This sheet closes the top of a refrigerator's cold chamber, between side walls at x = ±266.5 mm and a back wall at y = 712 mm, with y measured from the cabinet's front plane; its front edge sits in a plastic strip's slot, 0.9 mm wide, with its bottom at y = 3 and its lip ending at y = 8. Above it stand two air ducts, 260 × 60 mm outside with 1.5 mm walls, for return air at y = 440 and for supply at y = 676 (behind a baffle), a probe sleeve 17.4 mm across at (80, 36), and two 10 mm lead tubes at (-254, 58) and (-254, 682), while the baffle hangs from three M4 screws at x = 0 and ±215, y = 620. Foam is poured on top, the underside is wiped with ethanol, and we need 2,000 a year.

The sheet must join three walls, pass air in two places and keep foam out. I use 0.6 mm stainless steel 304, punched because of the many openings, then folded.

Rims 12 mm high turn down at both sides and the back, so each wall gets a flat lap to weld. Their 2 mm inside radius wipes clean more easily than a sharp corner. The side rims start at y = 9, 1 mm behind the plastic strip's lip, and stop where the rear bend begins. This leaves a hole 2.6 mm square at each rear corner, between the rims' ends and the walls, so the sheet alone would let foam into the chamber. Once the walls are welded on, I have both holes filled with silicone sealant, smoothed off on the chamber side and cured before foaming. Foam can also creep along the side bends, under the plastic strip, to the front corners. There the sheet stops 2.6 mm short of each wall from y = 3 to 9, and the strip's lip covers this gap only up to y = 8. Once the strip is on, I have the open 1 mm at both corners filled in the same way. Silicone cures 2 to 3 mm deep in a day, so each liner waits about a day before foaming.

Return air passes 21 slots of 50 × 8 mm at 12 mm pitch. The row is 248 mm long and fits the duct's 257 × 57 mm bore, and the slots keep hands and labels out of the duct. The supply opening is the full 257 × 57 mm, since the baffle covers it.

Sleeve and lead tubes get 0.2 mm of clearance, small enough to seal before foaming. Three 5 mm holes take the screws into weld nuts on the foam side. These nuts are open at the top, so each is capped while foaming. The program draws the sheet alone, without nuts, caps or sealant.

The part in FreeCAD (millimetres):

```python
"""Liner ceiling."""

import math
import FreeCAD as App
import Part
from FreeCAD import Vector

BASE, ROOF = 145, 1855
SHEET = 0.6  # skin gauge
OPEN_W, OPEN_H, ROOM = 533, 1544, 712
LINER_FRONT = 3
LINER_LAP = 5
RIM = 12
COVE = 2
IX, MID = OPEN_W / 2, (BASE + ROOF) / 2
CEILING = MID + OPEN_H / 2
PORT = (80, 36)
SLEEVE_END = 17.4
DUCT_W, DUCT_D, DUCT_T, DUCTS = 260, 60, 1.5, (440, 676)  # air ducts through the roof
CONDUIT_D = 10
CONDUITS = [(-254, 58), (-254, 682)]
VENT_L, VENT_W, VENT_PITCH = 50, 8, 12
CLEAR = 5
LINER_NUTS = [(x, 620) for x in (-215, 0, 215)]


def holes(places, d, reach=12):
    return [Part.makeCylinder(d / 2, 2 * reach, Vector(x, y, CEILING - reach)) for x, y in places]


def vents(y, count):
    r, h = VENT_W / 2, (VENT_L - VENT_W) / 2
    slot = Part.Face(Part.Wire([
        Part.makeLine(Vector(r, -h, 0), Vector(r, h, 0)),
        Part.Arc(Vector(r, h, 0), Vector(0, h + r, 0), Vector(-r, h, 0)).toShape(),
        Part.makeLine(Vector(-r, h, 0), Vector(-r, -h, 0)),
        Part.Arc(Vector(-r, -h, 0), Vector(0, -h - r, 0), Vector(r, -h, 0)).toShape(),
    ])).extrude(Vector(0, 0, 4))
    return [slot.translated(Vector((i - (count - 1) / 2) * VENT_PITCH, y, CEILING - 2)) for i in range(count)]


def flange(start, length, angle):
    """A bend and its rim, facing +x and running along +y, then turned about z and moved to its start."""
    back = COVE + SHEET
    bend_z, tip = -COVE, SHEET - RIM
    c = math.sqrt(0.5)
    outer = Vector(-back + back * c, 0, bend_z + back * c)
    inner = Vector(-back + COVE * c, 0, bend_z + COVE * c)
    section = Part.Wire([
        Part.Arc(Vector(-back, 0, SHEET), outer, Vector(0, 0, bend_z)).toShape(),
        Part.makeLine(Vector(0, 0, bend_z), Vector(0, 0, tip)),
        Part.makeLine(Vector(0, 0, tip), Vector(-SHEET, 0, tip)),
        Part.makeLine(Vector(-SHEET, 0, tip), Vector(-SHEET, 0, bend_z)),
        Part.Arc(Vector(-SHEET, 0, bend_z), inner, Vector(-back, 0, 0)).toShape(),
        Part.makeLine(Vector(-back, 0, 0), Vector(-back, 0, SHEET)),
    ])
    rim = Part.Face(section).extrude(Vector(0, length, 0))
    return rim.rotated(Vector(0, 0, 0), Vector(0, 0, 1), angle).translated(start)


def liner_pan(z):
    x, y = IX - COVE - SHEET, ROOM - COVE - SHEET
    front = LINER_FRONT + LINER_LAP + 1
    sheet = Part.makeBox(2 * x, y - LINER_FRONT, SHEET, Vector(-x, LINER_FRONT, z))
    # the rims stop short of all four corners, which are sealed with silicone before foaming
    west = flange(Vector(-IX, y, z), y - front, 180)
    east = flange(Vector(IX, front, z), y - front, 0)
    north = flange(Vector(x, ROOM, z), 2 * x, 90)
    return sheet.multiFuse([west, east, north]).removeSplitter()


cuts = vents(DUCTS[0], DUCT_W // VENT_PITCH)
# open behind the baffle's hood
hood_w, hood_d = DUCT_W - 2 * DUCT_T, DUCT_D - 2 * DUCT_T
cuts.append(Part.makeBox(hood_w, hood_d, 4, Vector(-hood_w / 2, DUCTS[1] - hood_d / 2, CEILING - 2)))
cuts += holes([PORT], SLEEVE_END + 0.2)
cuts += holes(CONDUITS, CONDUIT_D + 0.2)
cuts += holes(LINER_NUTS, CLEAR)

result = liner_pan(CEILING).cut(cuts).removeSplitter()
Part.show(result)
```
